- Closes the open end of a joint housing on a robot arm. Fitters take it off to reach the electronics and put it back many times.
- Housing: 115 mm outside, bore 110.2 mm. From the rim inward the bore is 111.1 mm for 6.5 mm, then ramps down to 110.2 mm over 1.5 mm.
- Two M3 x 5 set screws, opposite each other and 4 mm from the rim, come in from the outside until flush. Nothing else holds the cap.
- Slots in the housing's rim take a lever.
- Leads inside rise 4.2 mm past the rim, within 80 mm diameter.
- Wet and outdoor, -20 to 70 °C, under water at times; people may bump into it.
- Two per arm, 200 a year.

The cap has to seal under water yet come off with a hex key, so it is a plug with one O-ring, turned from 6061-T6.

A 13 mm spigot, 110.1 mm across, enters the bore. Its O-ring sits 9.5 mm in, past the ramp, where the bore is narrow. On the way there it slides through the wider mouth, so the edges of the set screws' holes don't cut it.

The screws' tips land in a groove all the way round, 3.4 mm wide. The cap can go on at any angle, and the tips can't raise burrs on the fitting surface. Because the O-ring lies behind the groove, the screw holes stay on the wet side and need no sealing.

The cap stands 8 mm proud with a 2 mm end wall, which leaves 6 mm inside for leads that need 4.2. Its outer edge is rounded by 5 mm for people who bump into it.

The model, in build123d:

```python
"""Shoulder cap."""

import math
from types import SimpleNamespace
from build123d import *

SHOULDER_HEIGHT = 245
GAP = 1  # between a housing and the link that it turns
WALL_DEPTH = 16
ROTOR_BEARING_WIDTH = 7
END_TURNS = 4
SPRING_ROOM = 2
SHIELD_FLANGE = 2
BRAKE_WIDTH = 10
HEAD_WIDTH = 7
CARRIER_BOSS = 5
CARRIER_POST = 7.5
BORE_GROOVE = (2.65, 1.5)


def drive_sizes(**sizes):
    """A drive's sizes, and the heights that follow from them: z = 0 is the housing's front face, the motor lies behind it."""
    m = SimpleNamespace(**{"nest": 0, "others": {}, "seat_screw": None, **sizes})
    if not m.seat_screw:  # one ring of screws holds bearing, gear and motor
        m.seat_d, m.seat_pcd, m.seat_n, m.seat_pilot = m.gear_d, m.gear_pcd, m.gear_n, m.case_bore
    m.seat_thread = (m.seat_screw or m.gear_screw)[0]
    m.z_cup = -WALL_DEPTH - m.bearing_w
    m.z_spline = m.z_cup - m.case_w
    m.z_motor = m.z_spline - m.spline_w
    m.z_flange = m.z_motor - m.motor_flange
    m.z_cam = m.z_motor + 2
    m.z_front = m.z_motor - 0.5
    m.z_collar = m.z_front - ROTOR_BEARING_WIDTH
    m.z_stack = m.z_collar - 1 - END_TURNS
    m.z_shield = m.z_stack - m.stack - END_TURNS - 1
    m.z_rear = m.z_shield + m.nest  # the rear bearing may reach under the winding
    m.z_barrel = m.z_rear - ROTOR_BEARING_WIDTH - SPRING_ROOM
    m.z_brake = m.z_barrel - SHIELD_FLANGE
    m.z_encoder = m.z_brake - BRAKE_WIDTH
    m.z_head = m.z_encoder - HEAD_WIDTH
    m.z_board = m.z_head - CARRIER_POST
    m.z_shaft = m.z_encoder - 1.2
    m.z_tube = m.z_head - CARRIER_BOSS
    m.z_shield_screw = m.z_barrel + 4.2
    m.z_lead = m.z_shield + 3.5
    m.nose = m.journal - 2
    m.tube_end = m.tube - 0.8
    return m


BIG_SIZES = dict(  # what the two larger drives have in common
    link_n=12, link_screw=(5, 12), link_sink=(9, 5), tube=22, passage=19, gear_n=12, bearing_w=13, v_ring=(4, 6), boss_w=5, boss_screw=(6, 25), motor_flange=8,
    journal=30, bearing_d=42, spring=(0.4, 3.2), shaft_bore=24, shield_screw=8, brake_d=60, brake_pcd=52, brake_screw=(3, 25), head_d=58, head_room=46, code_ring=33, steady=(25, 32), ear_x=36)
LARGE = drive_sizes(  # axes 1 and 2: strain wave gear size 32, motor 76
    **BIG_SIZES, name="Large", track=90, seal_d=110, link_pcd=72, link_ring=81, pilot=60, hub=60, wall_bore=84,
    gear_d=110, gear_pcd=100, gear_screw=(5, 70), guide_pin=(5, 70), race=79, case_w=28, case_bore=90, spline_w=14, cup=82, boss_d=56, boss_pcd=44, boss_n=12,
    motor_pilot=90, flange_d=110, barrel=83, stator=76, air_gap=52, stack=18, nest=2, shield_hole=12)
BASE_H = 160
NECK_BORE = 110.2
SHOULDER = SimpleNamespace(d=115, front=83, rear=62, branch=[(114, 0), (114, SHOULDER_HEIGHT - BASE_H - GAP)], blend=12, drive=LARGE, coupling=LARGE, undercut=96,
                           bore=NECK_BORE, room=NECK_BORE, relief=None)
CAP_SPIGOT, CAP_WALL, CAP_RIM, CAP_SCREW, CAP_SCREW_Z, CAP_RING_Z, CAP_NOTCH = 13, 2, 7, (3, 5), 4, 9.5, 3.4
SHOULDER_CAP = SimpleNamespace(d=SHOULDER.d, bore=SHOULDER.bore, height=8, edge=5)


def section(corners):
    """A half section in XZ from (diameter, z) corners; a third number chamfers the corner, or rounds it if negative."""
    face = Face(Wire.make_polygon([(d / 2, z) for d, z, *_ in corners]))
    for d, z, *edge in corners:
        if edge:
            corner = [face.vertices().sort_by_distance((d / 2, z, 0))[0]]
            face = face.chamfer_2d(edge[0], edge[0], corner) if edge[0] > 0 else face.fillet_2d(-edge[0], corner)
    return face.rotate(Axis.X, 90)


def ring(inner, outer, z0, z1, edge=0):
    """The section of a plain ring or groove, with its corners chamfered by edge."""
    return section([(d, z, edge) if edge and d else (d, z) for d, z in ((inner, z0), (outer, z0), (outer, z1), (inner, z1))])


def groove_root(bore):
    return math.floor(bore - 2 * BORE_GROOVE[1])


def bore_groove(bore, z):
    """An O-ring's groove in a spigot that goes into this bore: root diameter, from, to."""
    return groove_root(bore), z - BORE_GROOVE[0] / 2, z + BORE_GROOVE[0] / 2


def cut_grooves(grooves, outer):
    for root, z0, z1 in grooves:
        revolve(ring(root, outer + 1, z0, z1), Axis.Z, mode=Mode.SUBTRACT)


def cap_outside(c):
    spigot = c.bore - 0.1
    return [(0, -c.height), (c.d, -c.height, -c.edge), (c.d, 0, 0.3), (spigot, 0), (spigot, CAP_SPIGOT, 0.8)]


def cap_inside(c):
    bore = c.d - 2 * CAP_RIM
    return [(bore, CAP_SPIGOT, 0.3), (bore, CAP_WALL - c.height, -1), (0, CAP_WALL - c.height)]


def cap_grooves(c):
    """For the tips of the two set screws, and behind them for the O-ring."""
    return [(c.d - 2 * CAP_SCREW[1] + 0.1, CAP_SCREW_Z - CAP_NOTCH / 2, CAP_SCREW_Z + CAP_NOTCH / 2), bore_groove(c.bore, CAP_RING_Z)]


c = SHOULDER_CAP

with BuildPart() as cap:
    revolve(section(cap_outside(c) + cap_inside(c)), Axis.Z)
    cut_grooves(cap_grooves(c), c.bore)

result = cap.part
```
